A glass kettle's handle must bear 45 N, give a hand 80 mm wide 25 mm of finger room, and take two mains leads from a switch down to the jug's bottom, dry, although condensate runs down behind it. Measured out from the jug's axis and up from the table, it meets two collar bosses for 2.9 mm screws (58 out, 199 up, 7 mm either side of centre) and two screws through the bottom housing (66.5 out, seat at 21 up, 5.3 either side), whose wall, 76 mm out, has a notch 18 mm wide from 26 mm up; between them the glass bulges to 78 mm at 54 up. The switch pivots at 93 out and 201 up, its 10.2 mm nose points at the axis at 191 up, and its foot is screwed on at 104 out, 173.5 up. A steam duct 11 mm wide runs down the collar's back to 185 up, and the handle must close its open rear. A separate cover closes the handle over switch and leads: it snaps in with two prongs at 205 up, takes two 2.9 mm screws (114 out, 150 up, and 93 out, 54 up), and its tail closes the back and the floor of the leads' way into the housing. On the housing lies a light ring, 42.5 to 45.5 up, sealed to the glass with a silicone bead; behind the handle the bead is laid out to 77 mm and up to 50, and the handle is pushed into it wet. We need 200,000 a year.

Live leads call for flame-retardant polypropylene. I mould a spine 27 mm wide that follows the glass, and a loop 26 mm wide with 2 mm walls. The loop is a channel open outward, so switch and leads are laid in before the cover closes it. The mould parts along the middle plane; slides form the channel, the lug and the glass side.

At the foot a boxed lug enters the housing's notch. If it bears all 45 N, its two side walls see 45 × 6.6 / 41 = 7 MPa at the thinnest section. The leads pass through a tunnel inside it.

Water runs down a groove behind the spine. An apron, its edge flame-treated, because silicone does not grip bare polypropylene, and bedded in the silicone bead, turns it away from the notch, and two downpipes, 3.6 × 3 mm, drop it outside the housing.

Finger room is 25 mm or more from 94 to 174 up, the 80 mm that the hand needs. The lower half of the loop sets it, because toward the foot the spine swells with the glass. With that half 3 mm further in, the room at 94 up would be only 103.3 − 80.2 = 23 mm, and 25 mm would be kept over about 70 mm of height. Where the loop stands now, it is 106.4 − 80.2 = 26 mm. The cover has to follow the loop: I have asked its designer to move its back out by the same 3 mm from 76 to 96 up, fading to nothing at 50 and 143 up. Its two screws stay where they are.

CAD program (CadQuery, mm):

```python
"""Handle."""

from math import dist, radians, tan
import cadquery as cq

WALL, RIB, DRAFT = 2, 1.4, 1
ST29 = (2.1, 3.3, 6.2, 6.5)
BASE_R = 76
HOUSING_Z = 16
FOOT_BAND_H = 24.5
FOOT_BAND_Z = HOUSING_Z + WALL
GLOW_Z = FOOT_BAND_Z + FOOT_BAND_H
HOUSING_SEAT_Z = 19
LUG_X = 66.5
LUG_Y = 5.3
BOARD_OUT = 73.2
GLASS_Z = 45
COLLAR_R = 53.5
BORE_R = 51
TOP_SCREW_Y = 7
TOP_SCREW_Z = 199
DUCT_Z = 185
LOOP = (((48, 181), (52, 215), 7.8, 12.4, 1), ((65, 180), (70, 211.4), 7.3, 12.6, 1), ((78.5, 176.8), (88, 205.8), 6.5, 12.8, 1),
        ((89, 172.7), (103.5, 199.3), 6, 13, 0.95), ((95.7, 166.5), (114.5, 186.8), 6, 13, 0.8), ((99.7, 157), (120.7, 169), 6, 13, 0.7),
        ((103, 140), (125.5, 143), 6, 13, 0.62), ((106.2, 117), (129, 119), 6, 13, 0.62), ((106.8, 98), (129.8, 96), 6, 13, 0.62),  # far enough out for the fingers
        ((104.5, 84), (125.8, 76), 6, 13, 0.65), ((99.5, 75), (116, 61.5), 6, 12.9, 0.7), ((90.5, 68), (101.5, 50.5), 5.8, 12.6, 0.8),
        ((79, 59.5), (89, 42), 5.5, 12.3, 0.85), ((68, 52), (77, 34.5), 5.5, 12, 0.85))
SPINE_W, SPINE_Z, HOOD_Z, HOOD_H = 27, 25.5, 214, 11
SPINE_FOOT_R, SPINE_TOP_R = 83, 60
SPINE = ((SPINE_FOOT_R, 79.5, 54), (82.6, 78.6, 71), (81, 76.8, 88), (78.3, 74, 106), (75, 70.4, 123), (71, 65.7, 140),
         (65.8, 60.8, 157), (61, 56.1, 174), (SPINE_TOP_R, COLLAR_R + 0.1, 185))  # outer radius, inner radius, z
LUG_Z = 26.5
LUG_TOP = 35.5
LUG_HALF = 8.6
RISER_TOP = 47.5
EAVES = 1.2
APRON_FOOT = 26
APRON_Z = 46
DOWNPIPE_X = 78.8
DOWNPIPE_Y = 10.2
DOWNPIPE = (3.6, 3)
TAIL_W = 12.8
ROOTS = ((SPINE_TOP_R, 192.5), (SPINE_FOOT_R, 61.5))  # the two root plates as radius and height
PRONG_Y = 8.2
PRONG_Z = 204.7
PRONG_T = 1.8
PRONG_H = 4.4
BARB = 0.7
COVER_BOSSES = ((114, 150), (93, 54))
FORK_X = 104
FORK_Z = 173.5
NOSE_Z = 191.2
NOSE_D = 10.2
ORING_X = 61.5


def pin(d, tip, root, draft=0.6):
    """A drafted boss or core pin along z, d across at its tip."""
    length = abs(root - tip)
    return cq.Solid.makeCone(d / 2, d / 2 + length * tan(radians(draft)), length, cq.Vector(0, 0, tip), cq.Vector(0, 0, root - tip))


def rib(length, thick, tip, root, draft=0.6):
    """A drafted rib or slot that stands along z, length by thick at its tip."""
    grow = 2 * abs(root - tip) * tan(radians(draft))
    return (
        cq.Workplane("XY", origin=(0, 0, tip))
        .rect(length, thick)
        .workplane(offset=root - tip)
        .rect(length + grow, thick + grow)
        .loft(ruled=True)
        .val()
    )


def along_x(y, z):
    """Lays z along +x, through y and z."""
    return cq.Location((0, y, z), (0, 1, 0), 90)


LUG_SCREWS = [(LUG_X, side * LUG_Y, 0) for side in (1, -1)]


def arch(foot, crown, half, full):
    """A U across y: open end at foot, closed end at crown; full runs from 0.6 (oval) to 1 (squarish)."""
    rise, y = (crown - foot) * (3.2 / (full + 2)), cq.Vector(0, 1, 0)
    shoulder = half - 0.07 * full * rise.Length
    side = ((half, 0), (shoulder, full), (shoulder * full, 1))
    curve = cq.Edge.makeBezier([foot + y * w + rise * h for w, h in side] + [foot - y * w + rise * h for w, h in side[::-1]])
    return cq.Wire.assembleEdges([curve, cq.Edge.makeLine(curve.endPoint(), curve.startPoint())])


def loop_rows(count=27):
    """Evenly spaced sections as inner point, point on the cover's seam, outer point, outward direction, half width and fullness."""
    run = [0.0]
    for a, b in zip(LOOP, LOOP[1:]):
        run.append(run[-1] + dist(a[1], b[1]))
    curves = [cq.Edge.makeSpline([cq.Vector(*row[point], row[size]) for row in LOOP], parameters=run) for point, size in ((0, 3), (1, 2), (1, 4))]
    rows = []
    for k in range(count):
        (xi, zi, half), (xo, zo, cap_h), (_, _, full) = (
            curve.positionAt(run[-1] * k / (count - 1), mode="parameter").toTuple() for curve in curves
        )
        inner, outer = cq.Vector(xi, 0, zi), cq.Vector(xo, 0, zo)
        out = (outer - inner).normalized()
        rows.append((inner, outer - out * cap_h, outer, out, half, full))
    return rows


LOOP_ROWS = loop_rows()


def channel(inset):
    """The handle's loop up to a little past the seam, smaller all round by inset."""
    return cq.Solid.makeLoft(
        [arch(seam + out * (1.5 + inset / 2), inner + out * inset, half - inset, full) for inner, seam, _, out, half, full in LOOP_ROWS]
    )


def beyond_seam():
    """All that lies on the cover's side of the seam."""
    seam = [(row[1].x, row[1].z) for row in LOOP_ROWS]
    return (
        cq.Workplane("XZ")
        .spline(seam)
        .lineTo(seam[-1][0], -20)
        .lineTo(180, -20)
        .lineTo(180, 260)
        .lineTo(seam[0][0], 260)
        .close()
        .extrude(60, both=True)
    )


def within_spine(column, grow=0):
    """The round body inside the spine's outer (column 0) or inner (column 1) face."""
    points = [(row[column] + grow, row[2]) for row in SPINE]
    if column == 0:
        tail = [(points[0][0], 0)]
    else:
        tail = [(BASE_R + 0.2 + grow, 0), (BASE_R + 0.2 + grow, GLASS_Z + 1), (points[0][0], GLASS_Z + 7)]
    outline = (
        cq.Workplane("XZ")
        .spline(points, tangents=[(0, 1), (0, 1)])
        .lineTo(points[-1][0], 250)
        .lineTo(0, 250)
        .lineTo(0, 0)
    )
    for r, z in tail:
        outline = outline.lineTo(r, z)
    return outline.close().revolve(360, (0, 0), (0, 1)).rotate((0, 0, 0), (0, 0, 1), 180)


def spine_outline(x, inset, bottom):
    """The spine as seen from behind, at x."""
    half, shoulder = SPINE_W / 2 - inset, HOOD_Z - HOOD_H
    hood = arch(cq.Vector(x, 0, shoulder), cq.Vector(x, 0, HOOD_Z - inset), half, 0.95)
    sides = cq.Wire.makePolygon(
        [cq.Vector(x, y, z) for y, z in ((half, shoulder), (half, bottom + 0.5), (0, bottom), (-half, bottom + 0.5), (-half, shoulder))]
    )
    return cq.Wire.assembleEdges([e for e in hood.Edges() if e.geomType() != "LINE"] + sides.Edges())


def spine_strip(inset, bottom, taper=0):
    return cq.Solid.makeLoft([spine_outline(45, inset, bottom), spine_outline(90, inset + taper, bottom)], True)


def gable(front, ridge, eaves=EAVES):
    """A body with a pitched roof, from front to the spine's back wall."""
    sections = []
    for x in (front, SPINE_FOOT_R - 1.4):
        half, top = (size + (x - LUG_X) * tan(radians(DRAFT)) for size in (LUG_HALF, ridge))
        corners = ((-half, LUG_Z), (half, LUG_Z), (half, top - eaves), (0, top), (-half, top - eaves))
        sections.append(cq.Wire.makePolygon([cq.Vector(x, y, z) for y, z in corners], close=True))
    return cq.Workplane(obj=cq.Solid.makeLoft(sections, True))


LUG_CEILING, RISER_CEILING = LUG_TOP - 2.8, RISER_TOP - 2.6


def tunnel():
    """The leads' way through the lug. It is open below and through the spine, so they are laid in with their receptacles on."""
    dam, rise, back, step = BOARD_OUT + 0.3 + RIB, BASE_R + 0.3 + RIB, SPINE_FOOT_R + 1, GLOW_Z - WALL
    return (
        cq.Workplane("XZ")
        .polyline([(LUG_X + 3.2, SPINE_Z), (back, SPINE_Z), (back, RISER_CEILING), (rise + 0.1, RISER_CEILING), (rise, step),
                   (dam + 0.1, step), (dam, LUG_CEILING), (LUG_X + 3.3, LUG_CEILING)])
        .close()
        .extrude(LUG_HALF, both=True)
        .intersect(cq.Workplane(obj=rib(4 * BASE_R, TAIL_W + 0.2, RISER_TOP, SPINE_Z)))
        .union(cq.Workplane(obj=rib(10, 2 * LUG_Y - ST29[2] - 0.3, LUG_CEILING, LUG_Z)).translate((LUG_X, 0, 0)))
    )


def downpipes():
    """They lead condensate and overflow through the apron, on both sides of the lug and outside the housing."""
    return [rib(*DOWNPIPE, APRON_Z, SPINE_Z).moved(cq.Location((DOWNPIPE_X, side * DOWNPIPE_Y, 0))) for side in (1, -1)]


def lug():
    """The box that carries the housing on two screws."""
    part = gable(LUG_X - LUG_HALF + LUG_Y, LUG_TOP).edges("|Z").edges("<X").fillet(3)
    # dam: it fills the housing's notch up to the light ring
    part = part.union(gable(BOARD_OUT - 1, GLOW_Z - 0.35, 0.1).cut(cq.Workplane("XY").circle(BOARD_OUT + 0.3).extrude(GLOW_Z)))
    part = part.union(gable(BASE_R + 0.3, RISER_TOP).cut(within_spine(1)))
    for screw in LUG_SCREWS:
        part = part.union(pin(ST29[2], HOUSING_SEAT_Z + WALL, LUG_Z).moved(cq.Location(screw)))
    for screw in LUG_SCREWS:
        part = part.cut(pin(ST29[0], LUG_CEILING, HOUSING_SEAT_Z + WALL).moved(cq.Location(screw)))
    return part


def make_handle():
    # behind the spine, for condensate and overflow
    groove = cq.Workplane(obj=spine_strip(WALL - 0.5, SPINE_Z - 5, 0.6)).intersect(within_spine(0, -WALL))

    room = cq.Workplane(obj=channel(WALL)).cut(within_spine(0, -1))
    for plate, z in ROOTS:  # flat faces of the two root plates
        room = room.cut(cq.Workplane("XY", origin=(plate + 0.1 - 5, 0, z)).box(10, 40, 50))

    loop = cq.Workplane(obj=channel(0)).cut(beyond_seam()).cut(within_spine(0, -1.7)).cut(room)

    part = (
        cq.Workplane(obj=spine_strip(0, SPINE_Z))
        .intersect(within_spine(0))
        .edges()
        .filter(
            lambda e: e.BoundingBox().xmin > SPINE_TOP_R - 3
            and e.BoundingBox().zmin > SPINE_Z + 0.2
            and abs(e.Center().y) + e.Center().z / HOOD_Z > 0.9
        )
        .fillet(1.2)
        .union(loop)
        .cut(groove)
    )
    # ledges beside the steam duct keep the spent steam from rising to the prongs
    for side in (1, -1):
        part = part.union(rib(RIB - 0.2, 6.6, BORE_R, SPINE_TOP_R - 1.7).moved(along_x(side * 9.1, DUCT_Z + RIB / 2)))
    # apron: it closes the groove toward the housing's notch, and its foot drips below the notch
    apron = cq.Workplane("XY", origin=(BASE_R, 0, APRON_FOOT)).box(
        2 * (SPINE_FOOT_R - WALL - BASE_R), SPINE_W - WALL, APRON_Z - APRON_FOOT, centered=(True, True, False)
    )
    part = part.union(apron).cut(within_spine(1))
    # socket for the switch's nose
    part = part.union(pin(NOSE_D + 2 * RIB, ORING_X + 3.5, SPINE_TOP_R).moved(along_x(0, NOSE_Z)))
    part = part.cut(pin(NOSE_D + 0.1, SPINE_TOP_R - 2.6, ORING_X + 3.5).moved(along_x(0, NOSE_Z)))
    # holes in the upper root plate for the screws and the cover's prongs
    part = part.cut(
        cq.Workplane("YZ", origin=(SPINE_TOP_R - 3, 0, 0))
        .pushPoints([(side * TOP_SCREW_Y, TOP_SCREW_Z) for side in (1, -1)])
        .circle(ST29[1] / 2)
        .extrude(4)
    )
    inner = PRONG_Y - PRONG_T - BARB - 0.1
    for x, reach in ((-1.5, 0.1), (1, BARB + 0.3)):  # stepped, with room for the prong to bend
        part = part.cut(
            cq.Workplane("YZ", origin=(SPINE_TOP_R + x, 0, 0))
            .pushPoints([(side * (inner + PRONG_Y + reach) / 2, PRONG_Z) for side in (1, -1)])
            .box(PRONG_Y + reach - inner, PRONG_H + 0.4, 4)
        )
    # bosses for the switch and the cover
    boss_room = channel(WALL / 2)
    for x, z, depth in ((FORK_X, FORK_Z, 12), *((x, z, 10) for x, z in COVER_BOSSES)):
        boss = cq.Workplane(obj=pin(ST29[2], x, SPINE_FOOT_R - 1).moved(along_x(0, z))).intersect(cq.Workplane(obj=boss_room))
        part = part.union(boss).cut(pin(ST29[0], x - depth, x).moved(along_x(0, z)))
    part = part.union(lug()).cut(tunnel())
    for pipe in downpipes():
        part = part.cut(cq.Workplane(obj=pipe))
    return part


result = make_handle()
```
